Five plastic tubes climb side by side up a steel wall. This part holds them in order, and a fitter must be able to press each in or pull it out by hand. 160 a year.

- Tubes, in order: 8, 10, 10, 8 and 4 mm outside. They carry oil, water, alkaline slurry and air.
- Wall: two M5 threads, 85 apart, on a line across the tubes; M5 × 25 cap screws, heads 5 high.
- Two of the four parts in a machine sit under a cover that leaves 23 above the wall. Along the row there is room for 50 from the middle on one side and 53 on the other.
- Temperature up to 45 °C. Load: the tubes' weight and their springing.

Pressing tubes in by hand calls for a springy, slippery material, and acetal also stands the oil and slurry. The comb is laser cut from 12 mm plate, keyholes included, so no mould is needed.

Each keyhole has its tube's diameter and a mouth 80% as wide. A 10 mm tube squeezes through 8 mm and snaps home. The pitch is 15 mm, which leaves 5 mm of acetal between the two largest tubes.

The tubes' axes lie 9 mm above the wall, so the largest has 4 mm under it. The comb is 16 mm high. With a 5 mm screw head it reaches 21 mm, 2 mm under the cover, and an M5 × 25 screw has 9 mm left for the wall.

The 5.5 mm screw holes run through the full height at both ends. They lie square to the laser's beam, so they are drilled afterwards, through the middle of the 12 mm edge. Overall length is 99 mm.

The part in OpenSCAD (millimetres):

```openscad
// Riser comb.

$fn = 96;

COMB_T = 12;
COMB_H = 16;
COMB_AXIS = 9;
COMB_PITCH = 15;
COMB_SCREW_OUT = 12.5;
RISER_TUBES = [8, 10, 10, 8, 4];
CLEAR_5 = 5.5;
CORNER_R = 1.5;
eps = 0.01;

function comb_slots(tubes) =
    [for (k = [0 : len(tubes) - 1]) (k - (len(tubes) - 1) / 2) * COMB_PITCH];

slots = comb_slots(RISER_TUBES);
screw_x = slots[len(slots) - 1] + COMB_SCREW_OUT;
comb_w = 2 * screw_x + 14;

module tube_slot(tube) {
    translate([0, COMB_AXIS])
        circle(d = tube);
    translate([-0.4 * tube, COMB_AXIS])
        square([0.8 * tube, COMB_H - COMB_AXIS + eps]);
}

module comb_profile() {
    difference() {
        translate([0, COMB_H / 2])
            offset(r = CORNER_R)
                square([comb_w - 2 * CORNER_R, COMB_H - 2 * CORNER_R], center = true);
        for (k = [0 : len(slots) - 1])
            translate([slots[k], 0])
                tube_slot(RISER_TUBES[k]);
    }
}

module comb() {
    difference() {
        rotate([90, 0, 0])
            linear_extrude(height = COMB_T, center = true)
                comb_profile();
        for (x = [-screw_x, screw_x])
            translate([x, 0, -eps])
                cylinder(d = CLEAR_5, h = COMB_H + 2 * eps);
    }
}

comb();
```
